A battery cleaning robot needs a fan rotor that draws about 2 L/s through a dust filter, at 10,000 rpm and no more than 1 mN m. Heights count from the top face of its motor, which is 24.4 mm across. The 2 mm knurled shaft ends at 5.8 mm; a bearing boss, 6.2 mm across, rises 0.6 mm; two hooks that hold the motor rise 1.3 mm and reach a 13.8 mm radius.

Air comes down through a 36 mm hole in a flat cover whose underside is at 6.4 mm. It leaves sideways into a scroll at least 27 mm in radius. Seen from above, the motor turns anticlockwise, and the scroll widens that way. Fine dust gets past the filter. The order is 200,000 a year.

Little height and a filter to pull through call for a radial rotor. At 50 mm diameter the tip runs at 1,047 rad/s × 0.025 m = 26 m/s, so the ideal pressure is 1.2 × 26² ≈ 810 Pa. I expect about a third of that at 2 L/s, to be tested.

Eleven blades sweep back, at about 25° to the tangent, which limits the torque as flow rises. They stand on a whole back plate and run 0.6 mm under the flat cover, which serves as the front shroud; a shroud on the rotor would stop the blades leaving the mould.

The plate rises to a low dome over the motor and clears the hooks by 0.5 mm. The hub gives a 4.8 mm bore of 1.95 mm for the knurled shaft.

Polypropylene is light and tough. Three even gates behind the plate fill it evenly for balance.

The part in build123d (millimetres):

```python
"""Impeller. The motor's top face, from which the brief counts heights, lies at z = 19.9."""

from math import cos, radians, sin, sqrt, tan
from build123d import *

THIN = 1.2
DRAFT, FINE_DRAFT = 1, 0.6
LEAD_IN = 0.3
MOTOR_PRESS = 1.95
GEAR_HUB = 5
FAN_D = 50
FAN_BLADES = 11
BLADE_ROOT_R = 16.5
BLADE_SWEEP = 48
FAN_PLATE = 19.9
FAN_DOME = 21.7
FAN_HUB_Z = 20.9
FAN_TOP = 25.7
FAN_MOTOR_D = 24.4
CUT = Mode.SUBTRACT


def level(z):
    return Plane.XY.offset(z)


def lean(height, angle=FINE_DRAFT):
    return height * tan(radians(angle))


def polar(r, angle):
    return r * cos(radians(angle)), r * sin(radians(angle))


def drafted(amount, angle=DRAFT, mode=Mode.ADD, sketch=None):
    """Extrudes the sketch, or the pending one, along z, so that it narrows by the draft as it goes."""
    solids = []
    for solid in extrude(sketch, amount=amount, dir=(0, 0, 1), mode=Mode.PRIVATE).solids():
        start = solid.bounding_box().min.Z if amount > 0 else solid.bounding_box().max.Z
        sides = [face for face in solid.faces() if abs(face.normal_at().Z) < 0.01]
        solids.append(solid.draft(sides, Plane((0, 0, start), z_dir=(0, 0, amount)), angle))
    add(solids, mode=mode)


def turned(*corners, mode=Mode.ADD):
    """Revolves the (r, z) corners about z, at each current location."""
    with BuildPart(mode=Mode.PRIVATE) as body:
        with BuildSketch(Plane.XZ):
            Polygon(*corners, align=None)
        revolve(axis=Axis.Z)
    add(body.part, mode=mode)


def bore(d, mouth, end, land=None):
    """A straight hole with a lead-in at its mouth; a long one is straight only over the land at its end, and drafted before."""
    way = 1 if end > mouth else -1
    r = d / 2 + (lean(abs(end - mouth) - land) if land else 0)
    waist = [(d / 2, end - way * land)] if land else []
    turned((0, mouth), (r + LEAD_IN, mouth), (r, mouth + way * LEAD_IN), *waist, (d / 2, end), (0, end), mode=CUT)


r, dome_r, hub_r, foot = FAN_D / 2, FAN_MOTOR_D / 2 + 2.2, GEAR_HUB / 2, FAN_PLATE + THIN / 2
tip_r = r - THIN / 2 - 0.1
with BuildPart() as impeller:
    # A whole back plate, with a low dome over the motor, which stands in the air stream below it
    turned((0, FAN_HUB_Z), (hub_r, FAN_HUB_Z), (hub_r + 0.1, FAN_DOME), (dome_r, FAN_DOME), (dome_r + 2, FAN_PLATE), (r, FAN_PLATE), (r, FAN_PLATE + THIN), (dome_r + 2.5, FAN_PLATE + THIN),
           (dome_r + 0.5, FAN_DOME + THIN), (hub_r + 0.2, FAN_DOME + THIN), (hub_r, FAN_TOP), (0, FAN_TOP))
    # Blades swept back to 25 degrees, which run close under the cover
    with BuildSketch(level(foot)):
        with PolarLocations(0, FAN_BLADES):
            with BuildLine(mode=Mode.PRIVATE) as camber:
                ThreePointArc(polar(BLADE_ROOT_R, 0), polar(sqrt(BLADE_ROOT_R * tip_r), -BLADE_SWEEP / 2), polar(tip_r, -BLADE_SWEEP))
            SlotArc(camber.wire(), THIN)
    drafted(FAN_TOP - foot)
    bore(MOTOR_PRESS, FAN_HUB_Z, FAN_TOP)

result = impeller.part
```
